This shaft takes torque from a pinion to the customer's hub, swinging 182 degrees. Positions are from the housing's middle, plus towards the hub.

- Front bearing: bore 25, from 20 to 32
- Pinion: bore 22.5, from -18 to 20; key 8 x 7 x 32, top 12.85 from the axis
- Rear bearing: bore 20, from -32 to -18
- A disc with a 10.94 pilot, 2.5 long, and an M6 x 20 screw clamps these three from the rear against the shaft.
- Hub: bore 24 H7, from 40 to 80, same size of key to DIN 6885, M8 end screw
- The front cover's hole is 30.8.

Loads: 62 N m; at 0, from the pinion, 3,317 N across; at 60, in any direction, 1,500 N across or 1,000 N along. Hubs are changed often and carelessly. Quantity: 200 a year.

Heat-treated 42CrMo4 bar is turned, the keyways are milled, and all seats are ground in one holding so that they run true.

The seats step down to the rear: 25, 22.5 and 20. Each part then passes only over its own seat. A 30 mm collar, 8 long, stops the front bearing on one side and the hub on the other. Steps and rear end stop 0.7 short of the parts' faces, so the disc clamps the rings and the pinion, not the shaft.

The pinion's keyway is 5.4 deep, which puts the key's top at 12.85. This is the weakest section. If hub load and tooth force add up, it bends with 25 + 42 = 67 N m. With a section modulus of about 800 mm³ that is 84 MPa. The torque of 62 N m, on a torsional modulus of about 1,950 mm³, adds 32 MPa of shear. Together that is √(84² + 3 x 32²) = 101 MPa, low for this steel even with the keyway's notch.

Shoulders have grinding reliefs 0.3 deep. The hub end is tapped M8, the rear end M6 behind an 11 mm recess for the disc's pilot.

The hub end stops at 79.3, 0.7 short of the hub's face. If it stood flush, at 80, the M8 screw's washer could land on the shaft and leave the hub loose by the tolerances on length. With ±0.3 on the hub's length and on the shaft's, at least 0.1 stays open. The customer's washer has to be thick and wider than the 24 bore: a common M8 one, 16 across, reaches only the shaft. The keyway is centred on the hub, at 60.

CAD program (CadQuery, mm):

```python
"""Output shaft. z = 0 is the housing's middle, +z the output end; the keyways face +x."""

import math
import cadquery as cq

LEAD = 0.5  # lead-in at bores and pilots
CORE = {4: 3.3, 5: 4.2, 6: 5, 8: 6.8, 10: 8.5}  # tap drills for ISO metric coarse threads
DRILL_POINT = 140
PINION_BORE = 22.5  # near the least that takes a key of 8
FRONT_ID = 25
FRONT_WIDTH = 12
REAR_ID = 20
REAR_WIDTH = 14
STACK = 32  # from the middle to a bearing's outer face
PINION_AT = (REAR_WIDTH - FRONT_WIDTH) / 2
CLAMP_GAP = 0.7  # the shaft's ends and steps stop short, so that the end disc clamps both inner rings and the pinion, and the user's washer clamps the hub
FRONT_SEAT_D = FRONT_ID + 0.01  # k5 to m5; the shaft steps down to the rear, so that each part passes only over its own seat
REAR_SEAT_D = REAR_ID + 0.01
PINION_SEAT_D = PINION_BORE - 0.01
SEAT_LEAD = 0.4
FRONT_STEP = STACK - FRONT_WIDTH + CLAMP_GAP
REAR_STEP = REAR_WIDTH - STACK + CLAMP_GAP
COLLAR_D = 30
COLLAR_LENGTH = 8
OUTPUT_D = 24  # h6, with a DIN 6885 keyway
OUTPUT_LENGTH = 40
UNDERCUT_W = 2  # grinding reliefs at the shoulders
UNDERCUT = 0.3
SHAFT_REAR = -STACK + CLAMP_GAP
SHAFT_FRONT = STACK + COLLAR_LENGTH + OUTPUT_LENGTH - CLAMP_GAP
KEY_W, KEY_H, KEY_LENGTH = 8, 7, 32  # DIN 6885 A
SHAFT_KEYWAY_W = KEY_W - 0.03  # P9: the keys sit tight
PINION_KEY_FLOOR = PINION_BORE / 2 - 5.4
OUTPUT_KEY_FLOOR = OUTPUT_D / 2 - 4
OUTPUT_KEY_AT = STACK + COLLAR_LENGTH + OUTPUT_LENGTH / 2  # the hub's middle
KEYS = ((PINION_AT, PINION_KEY_FLOOR), (OUTPUT_KEY_AT, OUTPUT_KEY_FLOOR))
RELIEFS = ((REAR_SEAT_D, REAR_STEP - UNDERCUT_W / 2), (PINION_SEAT_D, FRONT_STEP - UNDERCUT_W / 2), (FRONT_SEAT_D, STACK - UNDERCUT_W / 2),
           (OUTPUT_D, STACK + COLLAR_LENGTH + UNDERCUT_W / 2))
HUB_SCREW_D = 8  # tapped in the output end, for the screw that keeps the user's hub on
HUB_THREAD_DEPTH = 16
HUB_DRILL_DEPTH = 20
DISC_RECESS_D = 11
DISC_RECESS_DEPTH = 3
SHAFT_SCREW_D = 6  # the central screw stands at the shaft's rear end, where a key reaches it and it has a disc to clamp
SHAFT_THREAD_DEPTH = 16
SHAFT_DRILL_DEPTH = 19


def turned(*points):
    """Turned shape through (diameter, z) points, revolved about Z."""
    return cq.Workplane("XZ").polyline([(d / 2, z) for d, z in points]).close().revolve(360, (0, 0, 0), (0, 1, 0))


def band(inner, outer, middle, width):
    """A plain ring or groove."""
    return cq.Workplane("XY", origin=(0, 0, middle - width / 2)).circle(outer / 2).circle(inner / 2).extrude(width)


def stepped_hole(*steps, lead=LEAD):
    """Cutter for a hole that goes down from z = 0 in (diameter, depth) steps, with a chamfered mouth and a drill's point."""
    points, top = [(0, 0), (steps[0][0] + 2 * lead, 0)], lead
    for d, depth in steps:
        points += [(d, -top), (d, -depth)]
        top = depth
    points.append((0, -top - steps[-1][0] / 2 / math.tan(math.radians(DRILL_POINT / 2))))
    return turned(*points)


def key_place(at, floor):
    """A key's underside on the shaft: z out along the shaft's +x, the length along the shaft."""
    return cq.Plane(origin=(floor, 0, at), xDir=(0, 0, 1), normal=(1, 0, 0))


collar = STACK + COLLAR_LENGTH
steps = ((REAR_SEAT_D, SHAFT_REAR, REAR_STEP), (PINION_SEAT_D, REAR_STEP, FRONT_STEP), (FRONT_SEAT_D, FRONT_STEP, STACK))
seats = [corner for d, start, end in steps for corner in ((d - 2 * SEAT_LEAD, start), (d, start + SEAT_LEAD), (d, end))]
shaft = turned((0, SHAFT_REAR), *seats, (COLLAR_D, STACK), (COLLAR_D, collar - LEAD), (COLLAR_D - 2 * LEAD, collar), (OUTPUT_D, collar),
               (OUTPUT_D, SHAFT_FRONT - LEAD), (OUTPUT_D - 2 * LEAD, SHAFT_FRONT), (0, SHAFT_FRONT))
for d, at in RELIEFS:
    shaft = shaft.cut(band(d - 2 * UNDERCUT, COLLAR_D, at, UNDERCUT_W))
for key in KEYS:
    shaft = shaft.cut(cq.Workplane(key_place(*key)).slot2D(KEY_LENGTH, SHAFT_KEYWAY_W).extrude(KEY_H))

hub_hole = stepped_hole((HUB_SCREW_D, HUB_THREAD_DEPTH), (CORE[HUB_SCREW_D], HUB_DRILL_DEPTH), lead=2 * LEAD)
shaft = shaft.cut(hub_hole.translate((0, 0, SHAFT_FRONT)))
rear_hole = stepped_hole((DISC_RECESS_D, DISC_RECESS_DEPTH), (SHAFT_SCREW_D, SHAFT_THREAD_DEPTH), (CORE[SHAFT_SCREW_D], SHAFT_DRILL_DEPTH))
shaft = shaft.cut(rear_hole.rotate((0, 0, 0), (1, 0, 0), 180).translate((0, 0, SHAFT_REAR)))

result = shaft
```
